- Encloses the stator of a 400 W servo motor, takes its torque reaction (3.8 N m at peak) and leads its heat to the front flange.
- Lengths run from this part's front face.
- Steel stator: 57.09 mm outside, lying from 8.9 to 46.4. It enters from the front and must stay tight up to 105 °C.
- Front flange: 60 mm square, with a 56.98 spigot 3.5 long and an O-ring.
- Ring behind, starting at 50.5: 56.38 spigot, 3.9 long.
- Four M3 tie screws pass through, 26.5 to the right (seen from behind) and 16.5 up from the axis, repeated every 90°.
- Four M5 mounting screws with 8.5 heads, on a 70 circle in line with the square's corners, are tightened from behind past this part.
- The power plug sits on top, 30 above the axis. Its two M2 screws are 16.3 apart, at 48.7.
- One side takes a 33.5 x 20 label.
- IP65; 20,000 a year.

The M5 heads and the stator compete for the corners. A sharp hollow between the 39 mm wide flats would lie 27.6 mm from the axis and break into the 28.5 radius bore. A 5.5 radius leaves 1.36 of wall and clears the heads by 0.9.

The part is extruded in 6063-T6, sawn, bored and painted. A casting's 1° of draft over 50.5 would take 0.9 from that wall. Aluminium also conducts the heat well.

- **Bore:** 57 to a depth of 46.4, then 56.4. The 0.3 step stops the stator.
- **Fit:** 0.09 tight, and bonded. Heated by 150 K, the bore grows 57 x 23e-6 x 150 = 0.20, so the stator drops in. At 105 °C aluminium outgrows steel by 57 x 11e-6 x 85 = 0.05, which leaves 0.04.
- **Tie passages:** 3.4, with 1.0 of wall to the bore.
- **Plug threads:** M2 through 3.0 of wall. They open into the bore, where the rear ring's spigot, bonded in, shuts them.

CAD program (build123d, mm):

```python
"""Stator housing."""

import math
from build123d import *

SQUARE = 60
HALF = SQUARE / 2
HOUSING_AT = 10
RING_AT = 60.5
HOUSING_L = RING_AT - HOUSING_AT
FLAT_W, HOLLOW_R, EDGE_R = 39, 5.5, 1.5
TIE = (26.5, 16.5)
CHAMFER = 0.3
BORE = 57
REGISTER_D = 56.4
CLEAR = {2: 2.4, 3: 3.4}
STACK_AT = 18.9
STACK_L = 37.5
SLOT_L = 16.3
PLUG_SCREW_AT = 58.7


def four_of(x, y):
    return [(x, y), (-y, x), (-x, -y), (y, -x)]


def turned(profile):
    """A solid of revolution from corners (r, z), or (r, z, fillet)."""
    with BuildPart() as part:
        with BuildSketch(Plane.XZ) as section:
            Polygon(*[p[:2] for p in profile], align=None)
            for r, z, radius in (p for p in profile if len(p) == 3):
                fillet(section.vertices().sort_by_distance((r, z))[0], radius)
        revolve(axis=Axis.Z)
    return part.part


def closed(profile, r=0):
    """The solid between an open profile and the radius r."""
    return turned([(r, profile[0][1]), *profile, (r, profile[-1][1])])


def body_outline():
    with BuildSketch() as outline:
        Rectangle(SQUARE, FLAT_W)
        Rectangle(FLAT_W, SQUARE)
        fillet(outline.vertices().sort_by_distance((0, 0))[4:], EDGE_R)
        fillet(outline.vertices().sort_by_distance((0, 0))[:4], HOLLOW_R)
    return outline.sketch


def seat(d, mouth, floor):
    """The outline of a bore with a chamfered mouth."""
    return [(d / 2 + CHAMFER, mouth), (d / 2, mouth + math.copysign(CHAMFER, floor - mouth)), (d / 2, floor)]


STATOR_SEAT = [*seat(BORE, 0, STACK_AT + STACK_L - HOUSING_AT), (REGISTER_D / 2, STACK_AT + STACK_L - HOUSING_AT), (REGISTER_D / 2, HOUSING_L)]


def housing(bore):
    r, length = bore[-1]
    with BuildPart() as part:
        with BuildSketch():
            add(body_outline())
            with Locations(four_of(*TIE)):
                Circle(CLEAR[3] / 2, mode=Mode.SUBTRACT)
        extrude(amount=length)
        add(closed([*bore[:-1], (r, length - CHAMFER), (r + CHAMFER, length)]), mode=Mode.SUBTRACT)
    return part.part


def top_plane(x, up, z):
    return Plane((x, up, z), x_dir=(1, 0, 0), z_dir=(0, 1, 0))


with BuildPart() as part:
    add(housing(STATOR_SEAT))
    with Locations(top_plane(0, HALF, PLUG_SCREW_AT - HOUSING_AT)), GridLocations(SLOT_L, 0, 2, 1):
        Hole(2 / 2, HALF / 2)  # M2 for the power plug, through 3 of wall; the ring's bonded spigot shuts the holes

result = part.part
```
